Please design the right-hand rail of our XY air bearing stage, 40 a year. Datum: inner face x 0, rail toward +x; y from the slab's centre; z from its top.

- Slab: M10 threads at x 25, y −495, −375, −255, 355, 405, 455.
- Magnet track, 50 × 768, on top at z 96, from x 0, centred on y −96. It has 25 M3 screws at x 46.5, pitch 30, and 4 mm dowels at x 46.75, y −441 and 249.
- Two end stops with tenons 16 × 28, corner radius 7.5, 40 long: y −495, z 68, and y 309, z 72. Each takes 5.2 kN along y, 47 mm out, and has an 11 mm upright hole at x 25.
- A cable arm crosses below, z 10 to 50, sweeping y −240 to 336.
- Stop pads, 8 mm across, meet the inner face at z 59, y −436 to 250.

The rail must hold a track straight, take 5.2 kN at each stop, and still let an arm sweep 576 mm through it. I mill it from C45 steel, 50 × 96 × 980 mm. The arch is cut before stress relief, so that the bar moves before grinding and not after. Nickel plating keeps rust off.

The arch runs from y −242 to 338 and is 54 mm high. That leaves the arm 2 mm at each end and 4 mm above, and ends 1 mm below the stop pads' path. A beam 42 mm high remains over it.

The stops sit in sockets 40.5 mm deep with 0.1 mm of play. The front tenon is crossed by the rail bolt there. The rear socket lies over the arch with only 4 mm of floor, so no bolt can go down. A 10 mm hole from the top takes a pin instead, and the floor stays whole.

The rail weighs about 24 kg, so two M8 threads on top take lifting eyes.

The part in build123d (millimetres):

```python
"""Arch rail. Here x starts at the middle of its width, so the inner face is at x = -25."""

from build123d import *

DOWN = (0, 0, -1)
BOTH = (-1, 1)
PITCH = {3: 0.5, 4: 0.7, 5: 0.8, 6: 1, 8: 1.25, 10: 1.5, 12: 1.75}
CLEARANCE = {3: 3.4, 4: 4.5, 5: 5.5, 6: 6.6, 10: 11}
COUNTERBORE = {3: 6, 4: 7.5, 5: 9.5, 6: 11, 10: 18}
DOWEL_D = 4
DOWEL_L = 12
RAIL_W = 50
RAIL_H = 96
RAIL_FRONT = -510
RAIL_BEVEL = 0.5
RAIL_CORNER = 1.5
RAIL_REAR = {-1: 330, 1: 470}
ARCH_FRONT, ARCH_REAR, ARCH_H, ARCH_R = -242, 338, 54, 4  # the cable arm clears each end by 2 at the limits of its sweep
RAIL_BOLTS = {-1: [-495 + 134 * k for k in range(7)], 1: [-495, -375, -255, 355, 405, 455]}
RAIL_BOLT_SUNK = 11
RAIL_EYES = (-320, 150)  # M8 for lifting eyes, under the track
STOP_Y = {-1: RAIL_BOLTS[-1][0], 1: RAIL_BOLTS[-1][-1]}  # front and rear
STOP_H = {-1: {-1: 51, 1: 51}, 1: {-1: 68, 1: 72}}  # by side and end; the last mortise keeps a floor over the arch
STOP_W = 28
STOP_T = 16
TENON_L, TENON_R, TENON_PLAY = 40, 7.5, 0.1  # a rail bolt passes through the front tenon, and a pin holds the rear one
MORTISE, MORTISE_DEPTH = (STOP_T + TENON_PLAY, STOP_W + TENON_PLAY, TENON_R), TENON_L + 0.5
STOP_PIN_D = 10
YOKE_W = 50
YOKE_DEPTH = 43.5
YOKE_SCREW_X = 46.5
YOKE_THREAD = 7
YOKE_DOWEL_X = (YOKE_DEPTH + YOKE_W) / 2
GANTRY_YOKE_SCREWS = [30 * k for k in range(-12, 13)]
GANTRY_YOKE_DOWELS = (-345, 345)
GANTRY_TRACK_Y = -96


def facing(point, way):
    """A place whose z axis points along way."""
    return Location(Plane(point, z_dir=way))


def block(xs, ys, zs, mode=Mode.ADD):
    with Locations((sum(xs) / 2, sum(ys) / 2, sum(zs) / 2)):
        Box(abs(xs[1] - xs[0]), abs(ys[1] - ys[0]), abs(zs[1] - zs[0]), mode=mode)


def step_drill(*steps):
    """The room of a stepped hole along +z, from (diameter, depth) of each step, the widest first."""
    corners, z = [(0, 0, 0)], 0
    for d, depth in steps:
        corners += [(d / 2, 0, z), (d / 2, 0, depth)]
        z = depth
    return Solid.revolve(Face(Wire.make_polygon([*corners, (0, 0, z)])), 360, Axis.Z)


def stepped(mouths, way, *steps):
    with Locations(*[facing(mouth, way) for mouth in mouths]):
        add(step_drill(*steps), mode=Mode.SUBTRACT)


def drilled(mouths, way, d, depth):
    stepped(mouths, way, (d, depth))


def tapped(mouths, way, size, depth):
    """The core hole goes three pitches past the thread."""
    stepped(mouths, way, (size, depth), (size - PITCH[size], depth + 3 * PITCH[size]))


def counterbored(mouths, way, size, sunk, through):
    stepped(mouths, way, (COUNTERBORE[size], sunk), (CLEARANCE[size], through))


side = 1

inner = -side * RAIL_W / 2
with BuildPart() as bar:
    block((-RAIL_W / 2, RAIL_W / 2), (RAIL_FRONT, RAIL_REAR[side]), (0, RAIL_H))
    chamfer(bar.edges().filter_by(Axis.Z), RAIL_CORNER)
    chamfer(bar.edges().group_by(Axis.Z)[-1], RAIL_BEVEL)
    if side > 0:  # the cable arm runs in this arch
        with BuildSketch(Plane.YZ):
            with Locations(((ARCH_FRONT + ARCH_REAR) / 2, 0)):
                RectangleRounded(ARCH_REAR - ARCH_FRONT, 2 * ARCH_H, ARCH_R)
        extrude(amount=RAIL_W, both=True, mode=Mode.SUBTRACT)
        drilled([(0, STOP_Y[1], RAIL_H)], DOWN, STOP_PIN_D, RAIL_H - STOP_H[side][1])
    counterbored([(0, y, RAIL_H) for y in RAIL_BOLTS[side]], DOWN, 10, RAIL_BOLT_SUNK, RAIL_H)
    tapped([(0, y, RAIL_H) for y in RAIL_EYES], DOWN, 8, 16)
    tapped([(inner + side * YOKE_SCREW_X, GANTRY_TRACK_Y + y, RAIL_H) for y in GANTRY_YOKE_SCREWS], DOWN, 3, YOKE_THREAD)
    drilled([(inner + side * YOKE_DOWEL_X, GANTRY_TRACK_Y + y, RAIL_H) for y in GANTRY_YOKE_DOWELS], DOWN, DOWEL_D, DOWEL_L / 2)
    with BuildSketch(Plane.YZ.offset(inner)):  # mortises of the stop arms
        with Locations(*[(STOP_Y[end], STOP_H[side][end]) for end in BOTH]):
            RectangleRounded(*MORTISE)
    extrude(amount=side * MORTISE_DEPTH, mode=Mode.SUBTRACT)

result = bar.part
```
